The job is a cover for a quadcopter's flight controller that also clamps its board. Measure from the case's middle, with z = 0 on the tray's top face.

The tray is 46 x 76 mm with corners of 5 and has a locating rim, 42 x 72 outside and 1.4 high. The board's top is at z = 3.8. Screws of 2.2 mm come up through it on a 30.5 mm square and stand 4.8 mm above it. Plugs enter from above in two rows at y = ±29.5, each 36.9 long and 4.5 wide; their sockets reach z = 9.8. On the board's +x edge are a lamp (y = -10.5), a micro-USB socket (-3.5) and a push button (6). The board has an air-pressure sensor, which must feel the room's pressure, and a buzzer at (6.6, 20.8).

A fixed deck hangs at z = 16.1, and the case floats on rubber beneath it. Two a year.

Clamping comes first: the pressure must reach the board, not the rim of the case. The walls therefore stop 0.4 mm above the tray, and four bosses of 5.6 mm land on the board. Webs tie the bosses to the side walls. Their 1.75 mm pilots are 5.8 mm deep for 4.8 mm of screw, with 1 mm of roof left over them.

The lid is 10.6 mm high, which leaves 5.5 mm under the deck for floating, and about 4 under the heads of two clamp screws. Its roof starts at z = 9, lower than the sockets' tops, so each row gets an opening of 37.7 x 6 mm.

One window in the +x wall, from y = -12.5 to 10, serves lamp, USB and button. Three slots let the pressure sensor breathe, and a 3 mm hole lets the buzzer out. Two shallow grooves run along the top.

I print it in PETG on its top face, so bosses and walls grow upward without supports.

The part in build123d (millimetres):

```python
"""Controller lid."""

from build123d import *

PLATE_T = 1.6
PILOT = 1.75  # for thread-forming screws of 2.2
CASE_W = 46
CASE_L = 76
CASE_R = 5
CASE_WALL = 1.6
LID_H = 10.6
LID_PLAY, LID_ROOF, LID_WEB = 0.4, 1, (3.2, 4.5)  # the lid's wall stops short of the tray, so that its bosses clamp the board
FC_PITCH = 30.5
FC_LIFT = 2.2
FC_BOSS_D = 5.6
FC_PORTS = {"motor 1": (15.5, 29.5, 2), "motor 2": (-15.5, 29.5, 2), "motor 3": (-15.5, -29.5, 2), "motor 4": (15.5, -29.5, 2),
            "radio": (-6, -29.5, 3), "serial": (5, -29.5, 4), "power": (6.5, 29.5, 4), "arming": (-5.5, 29.5, 5)}  # x, y, ways of each JST PH socket
PH_PITCH = 2
PH_END = 3.9
PH_W = 4.5
FC_LED_Y = -10.5
FC_BOOT_Y = 6
SERVICE_WINDOW = (FC_LED_Y - 2, FC_BOOT_Y + 4)  # from y, to y
FC_BUZZER, SOUND_HOLE_D = (6.6, 20.8), 3
LID_VENTS = (-9, 3, 3.2, 1.6, 20)  # x, count, pitch, width, length
LID_GROOVE = (12, 46, 1.2, 0.6)  # x, length, width, depth
UP, DOWN = (Align.CENTER, Align.CENTER, Align.MIN), (Align.CENTER, Align.CENTER, Align.MAX)


def pair(point):
    """A point and its mirror image across the x axis."""
    return [(point[0], -point[1]), point]


def socket_length(ways):
    return PH_END + PH_PITCH * (ways - 1)


with BuildPart() as lid:
    with BuildSketch(Plane.XY.offset(LID_H)):
        RectangleRounded(CASE_W, CASE_L, CASE_R)
    extrude(amount=LID_PLAY - LID_H)
    chamfer(lid.edges().group_by(Axis.Z)[-1], 1)
    with BuildSketch():
        RectangleRounded(CASE_W - 2 * CASE_WALL, CASE_L - 2 * CASE_WALL, CASE_R - CASE_WALL)
    extrude(amount=LID_H - CASE_WALL, mode=Mode.SUBTRACT)
    with Locations((0, 0, LID_H - CASE_WALL)):  # webs tie the bosses to the walls
        with GridLocations((FC_PITCH + CASE_W) / 2 - CASE_WALL, FC_PITCH, 2, 2):
            Box((CASE_W - FC_PITCH) / 2 - CASE_WALL, *LID_WEB, align=DOWN)
    with Locations((0, 0, FC_LIFT + PLATE_T)):
        with GridLocations(FC_PITCH, FC_PITCH, 2, 2):
            Cylinder(FC_BOSS_D / 2, LID_H - FC_LIFT - PLATE_T - CASE_WALL, align=UP)
            Cylinder(PILOT / 2, LID_H - FC_LIFT - PLATE_T - LID_ROOF, align=UP, mode=Mode.SUBTRACT)
    with BuildSketch(Plane.XY.offset(LID_H)):
        x, y, ways = FC_PORTS["motor 1"]
        with Locations(pair((0, y))):  # a row of sockets at each end
            RectangleRounded(2 * x + socket_length(ways) + 0.8, PH_W + 1.5, 0.5)
        with Locations((LID_VENTS[0] + LID_VENTS[2], 0)):
            with GridLocations(LID_VENTS[2], 0, LID_VENTS[1], 1):
                SlotOverall(LID_VENTS[4], LID_VENTS[3], rotation=90)  # the barometer breathes here
        with Locations(FC_BUZZER):
            Circle(SOUND_HOLE_D / 2)
    extrude(amount=-CASE_WALL, mode=Mode.SUBTRACT)
    with BuildSketch(Plane.XY.offset(LID_H)):
        with GridLocations(2 * LID_GROOVE[0], 0, 2, 1):
            SlotOverall(*LID_GROOVE[1:3], rotation=90)
    extrude(amount=-LID_GROOVE[3], mode=Mode.SUBTRACT)
    y0, y1 = SERVICE_WINDOW
    with Locations((CASE_W / 2, (y0 + y1) / 2)):
        Box(4 * CASE_WALL, y1 - y0, LID_H - CASE_WALL, align=UP, mode=Mode.SUBTRACT)

result = lid.part
```
